This part carries a wheel hub's bearings at the outer end of a geared wheel drive. Depths run outward from its joint with the gearbox.

- Gearbox: 110 mm pilot, 3.5 mm deep; outside diameter 146; eight M8 screws on a 130 mm circle, from 22.5°, reaching 12 mm past the joint; one 6 mm pin at radius 66, 90°, 10 mm in.
- Two taper roller bearings 40 x 68 x 19. Their outer rings, 14.5 wide, have their backs at 29 and 43 mm, facing each other.
- Bearing lock nut at 1 to 10 mm, set with a socket of 68 mm diameter.
- Shaft seal 50 x 72 x 8 at 63 to 71 mm.
- Brake bracket with a 105 mm bore: seat at 14 mm, three M8 screws on radius 65 at 135°, 180° and 225°.
- From 45 mm outward, turning parts leave 92 mm diameter free; at 74 mm a flange turns.
- Wheel load up to 3 kN, 22 mm inboard of the joint. The drive warms by 60 K. Eight a year.

Nearly every surface is round about one axis, so it is turned from both ends in 7075. The holes follow.

The wheel load acts well inboard of the bearings and tilts the hub. The outer rings therefore back onto a 14 mm lip between them, with the races opening outward, which spreads the points of support.

Aluminium grows more than steel: over 68 mm and 60 K the seats gain about 0.045 mm. A ring may also be 0.016 mm small, and an R7 bore may be only 0.032 mm under 68, which would leave that ring 0.029 mm loose when warm. The seats are therefore bored to 67.90 to 67.93 mm, and even the smallest ring keeps about 0.009 mm of grip.

An 80 mm bore at the gearbox end lets the nut's socket in. The flange is 14 mm thick, which seats the brake bracket where it is wanted and gives the tie screws 12 mm of thread. A cone leads from it to an 88 mm barrel, with 10 mm of wall round the bearings and 2 mm of air to the turning parts. The barrel ends 3 mm short of the hub's flange.

CAD program (CadQuery, mm):

```python
"""Bearing housing. Z runs outward, and the joint with the gearbox lies at Z = 152."""

import cadquery as cq

LEAD_IN = 0.5
SLIP, GRIP = 0.03, 0.01  # off a shaft that slides in, and on one that is pressed in
DRIVE_D, DRIVE_PILOT, TIE_R = 146, 110, 65
TIE_ANGLE = 22.5
STACK_DOWEL = (6, 20)
DOWEL_R = 66
CARRIER_Z = 152
SPIGOT_H = 3
HUB_BEARING = (40, 68, 19)
CUP_Z = (181, 195)  # the backs of the two cups
HUB_SEAL, SEAL_Z = (50, 72, 8), 215
CARRIER_FLANGE_T, CARRIER_D = 14, 88


def turned(profile, origin=(0, 0, 0)):
    """A solid of revolution about Z from corners (diameter, z)."""
    return (
        cq.Workplane("XZ", origin=origin)
        .polyline([(d / 2, z) for d, z in profile])
        .close()
        .revolve(360, (0, 0), (0, 1))
    )


def drilled(d, start, depth):
    """A blind hole with the drill's point."""
    return turned([(0, 0), (d, 0), (d, depth), (0, depth + 0.3 * d)], start)


C = LEAD_IN
SPIGOT_D = DRIVE_PILOT - SLIP
DOWEL_SET = STACK_DOWEL[1] / 2
CUP_D, SEAL_END = HUB_BEARING[1], SEAL_Z + HUB_SEAL[2]
CUP_SEAT = CUP_D - 0.085  # the middle of 67.90 to 67.93, which grips even the smallest cup when warm
NUT_ROOM = (80, 164)  # diameter and end of the room for the hub nut's socket, 68 across
OUTSIDE = [
    (SPIGOT_D - 2 * C, CARRIER_Z - SPIGOT_H),
    (SPIGOT_D, CARRIER_Z - SPIGOT_H + C),
    (SPIGOT_D, CARRIER_Z),
    (DRIVE_D, CARRIER_Z),
    (DRIVE_D, CARRIER_Z + CARRIER_FLANGE_T - 1),
    (DRIVE_D - 2, CARRIER_Z + CARRIER_FLANGE_T),
    (CARRIER_D + 16, CARRIER_Z + CARRIER_FLANGE_T),
    (CARRIER_D, CARRIER_Z + CARRIER_FLANGE_T + 8),
    (CARRIER_D, SEAL_END - 1),
    (CARRIER_D - 2, SEAL_END),
]
BORE = [
    (NUT_ROOM[0], CARRIER_Z - SPIGOT_H),
    NUT_ROOM,
    (CUP_D + 2, NUT_ROOM[1]),
    (CUP_SEAT, NUT_ROOM[1] + 1),
    (CUP_SEAT, CUP_Z[0]),
    (CUP_D - 8, CUP_Z[0]),
    (CUP_D - 8, CUP_Z[1]),
    (CUP_SEAT, CUP_Z[1]),
    (CUP_SEAT, SEAL_Z - C),
    (CUP_D + 2 * C, SEAL_Z),
    (HUB_SEAL[1], SEAL_Z),
    (HUB_SEAL[1], SEAL_END - 1),
    (HUB_SEAL[1] + 1, SEAL_END),
]

joint = cq.Workplane("XY", origin=(0, 0, CARRIER_Z))
tie_holes = joint.polarArray(TIE_R, TIE_ANGLE, 360, 8).circle(8 / 2).extrude(CARRIER_FLANGE_T)
# for the brake bracket, at 135, 180 and 225 degrees
bracket_taps = joint.polarArray(TIE_R, 135, 90, 3).circle(8 / 2).extrude(CARRIER_FLANGE_T)
# Reamed, a little deeper than the dowel goes in.
dowel_hole = drilled(STACK_DOWEL[0] - 2 * GRIP, (0, DOWEL_R, CARRIER_Z), DOWEL_SET + LEAD_IN)

housing = turned(OUTSIDE + BORE[::-1]).cut(tie_holes).cut(bracket_taps).cut(dowel_hole)

result = housing
```
